Each leg of a drone's landing gear meets the body here. Datum: where the leg's axis crosses the underside of the body's floor.
- Floor: 2 mm aluminium. M4 screws 11 mm inboard and 15 mm outboard, 19.5 mm to either side. The inboard pair goes into spacers tied to the upper deck, the outboard pair into nuts in the floor.
- Two 3 mm dowels, 2 mm outboard and 19.5 mm to either side, set the position.
- Leg: carbon tube, 20 mm outside, leaning 20° outward. Its end stops 8.4 mm down the axis from the datum and must rest on a floor there.
- Hard landing: 196 N upward at the leg's foot, 246 mm outboard.
- A broken leg is changed with a hex key.
- 160 a year, in salt air.

The landing load tips the flange about its outboard edge, 22 mm from the datum. The inboard screws hold it back 33 mm away: 196 x 224 / 33 = 1.3 kN, or 0.67 kN each. M4 carries that.

The flange is 40 x 50 x 4 mm. A 27 mm wide wedge joins it to a 25 mm boss that leans with the leg. The bore is 20.12 mm, 33.5 mm deep, and its flat floor sets how far the leg goes in.

One 1.5 mm slit on the inboard side, with two M3 screws through ears, closes the boss. The slit runs almost to the bore's floor, because a shorter one would leave the inner end stiff and grip only at the mouth. The outboard side stays whole.

The slit is the arc of a 125 mm saw, centred 51 mm inboard of the leg's axis and 57 mm down it from the datum. That leaves the arbor a radius of 33 mm, and the slit ends 1.3 mm short of the bore's floor. An 80 mm saw centred 31 mm inboard and 44 mm down cuts about as deep, but its centre is then only 9.7 mm from the ears' corner, and the bore of such a saw is already 22 mm across, so its arbor hits the ears.

It is milled from 6061 bar, with the boss bored on an angle plate, and anodised.

The model, in FreeCAD:

```python
"""Leg socket."""

import math
import FreeCAD as App
import Part
from FreeCAD import Vector

Z_LOW = 692
M3_CLEAR = 3.4
M4_CLEAR = 4.5
LEAD_IN = 0.5
RING_SLIT = 1.5
CLAMP_PLAY, GLUE_PLAY = 0.12, 0.25  # bore over its tube, which is ground to 0.1, where it is clamped and where it is bonded
DOWEL_SEAT = 2.98
SKID_Z = 15
LEAN = 20
LEG_L = 700
LEG_D = 20
TEE_T = 25
SKID_TEE = dict(angle=90, start=-25, end=25, width=25, length=46, floor=12, tube=LEG_D, slit=24, play=GLUE_PLAY)  # the fitting at the leg's foot; here only its floor counts, on which the leg's lower end stands, 12 from the skid's axis
FLANGE_IN, FLANGE_OUT, FLANGE_W, FLANGE_T, FLANGE_R = -18, 22, 50, 4, 4
FLANGE_XS, FLANGE_Y = (-11, 15), 19.5  # inner screws go into spacers, outer ones into clinch nuts
FLANGE_DOWELS = [(sum(FLANGE_XS) / 2, s * FLANGE_Y) for s in (-1, 1)]
WEDGE_W, WEDGE_AT, BOSS_END, BOSS_EAR, BOSS_EAR_T, BOSS_R, BOSS_SCREWS = 27, 12.5, 42, 21.5, 11, 5.2, [(-17, at) for at in (27, 36)]
BOSS_SAW_D, BOSS_SAW_AT = 125, (-51, 57)  # the slit runs nearly to the bore's floor, so the boss can close on its leg; the saw's arbor clears the ears
SIN, COS = math.sin(math.radians(LEAN)), math.cos(math.radians(LEAN))
LEG_SPAN = (Z_LOW - SKID_Z) / COS
BOSS_FLOOR = LEG_SPAN - SKID_TEE["floor"] - LEG_L


def bore(d, depth, lead=LEAD_IN):
    """The room of a flat-bottomed bore below z = 0, with its lead-in."""
    room = Part.makeCylinder(d / 2, depth - lead, Vector(0, 0, -depth))
    return room.fuse(Part.makeCone(d / 2, d / 2 + lead, lead, Vector(0, 0, -lead)))


BOSS = App.Placement(Vector(0, 0, 0), App.Rotation(Vector(0, 1, 0), -LEAN) * App.Rotation(Vector(1, 0, 0), 180))  # z down the leg, x outboard


def boss_section(z):
    """The boss's round with its ears, at height z."""
    r, ear_y, corner = TEE_T / 2, BOSS_EAR_T / 2, 1
    centre_y = ear_y + BOSS_R
    centre_x = -math.sqrt((r + BOSS_R) ** 2 - centre_y ** 2)
    share = r / (r + BOSS_R)
    bend = corner * (1 - math.sqrt(0.5))
    sides, round_ends, ear_ends = [], [], []
    for s in (1, -1):
        centre = Vector(centre_x, s * centre_y, z)
        on_round = Vector(centre_x * share, s * centre_y * share, z)
        on_ear = Vector(centre_x, s * ear_y, z)
        toward = (on_round - centre) + (on_ear - centre)
        toward.normalize()
        side_end = Vector(corner - BOSS_EAR, s * ear_y, z)
        corner_mid = Vector(bend - BOSS_EAR, s * (ear_y - bend), z)
        ear_end = Vector(-BOSS_EAR, s * (ear_y - corner), z)
        sides.append([
            Part.Arc(on_round, centre + toward * BOSS_R, on_ear).toShape(),
            Part.LineSegment(on_ear, side_end).toShape(),
            Part.Arc(side_end, corner_mid, ear_end).toShape(),
        ])
        round_ends.append(on_round)
        ear_ends.append(ear_end)
    ear_face = Part.LineSegment(ear_ends[0], ear_ends[1]).toShape()
    round_face = Part.Arc(round_ends[1], Vector(r, 0, z), round_ends[0]).toShape()
    return Part.Face(Part.Wire(sides[0] + [ear_face] + sides[1][::-1] + [round_face]))


flange = Part.makeBox(FLANGE_OUT - FLANGE_IN, FLANGE_W, FLANGE_T, Vector(FLANGE_IN, -FLANGE_W / 2, -FLANGE_T))
flange = flange.makeFillet(FLANGE_R, [e for e in flange.Edges if e.BoundBox.ZLength > FLANGE_T / 2])

corners = [(x, (x * SIN - WEDGE_AT) / COS) for x in (FLANGE_IN, FLANGE_OUT)] + [(FLANGE_OUT, 0), (FLANGE_IN, 0)]
side = Part.makePolygon([Vector(x, -WEDGE_W / 2, z) for x, z in corners + corners[:1]])
wedge = Part.Face(side).extrude(Vector(0, WEDGE_W, 0))

boss = boss_section(WEDGE_AT).extrude(Vector(0, 0, BOSS_END - WEDGE_AT)).transformed(BOSS.toMatrix())
socket = flange.multiFuse([wedge, boss]).removeSplitter()

# Bore, slit and clamp screws, in the boss's frame
Y = Vector(0, 1, 0)
leg_bore = bore(LEG_D + CLAMP_PLAY, BOSS_END - BOSS_FLOOR).translated(Vector(0, 0, BOSS_END))
saw = Part.makeCylinder(BOSS_SAW_D / 2, RING_SLIT, Vector(BOSS_SAW_AT[0], -RING_SLIT / 2, BOSS_SAW_AT[1]), Y)
boss_cuts = [leg_bore, saw]
for x, z in BOSS_SCREWS:
    boss_cuts.append(Part.makeCylinder(3 / 2, BOSS_EAR_T, Vector(x, -BOSS_EAR_T, z), Y))
    boss_cuts.append(Part.makeCylinder(M3_CLEAR / 2, BOSS_EAR_T, Vector(x, 0, z), Y))
for tool in boss_cuts:
    socket = socket.cut(tool.transformed(BOSS.toMatrix()))

# Flange holes
holes = [(x, s * FLANGE_Y, M4_CLEAR) for x in FLANGE_XS for s in (-1, 1)]
holes += [(x, y, DOWEL_SEAT) for x, y in FLANGE_DOWELS]
for x, y, d in holes:
    socket = socket.cut(Part.makeCylinder(d / 2, FLANGE_T + 2, Vector(x, y, -FLANGE_T - 1)))

result = socket.removeSplitter()
Part.show(result)
```
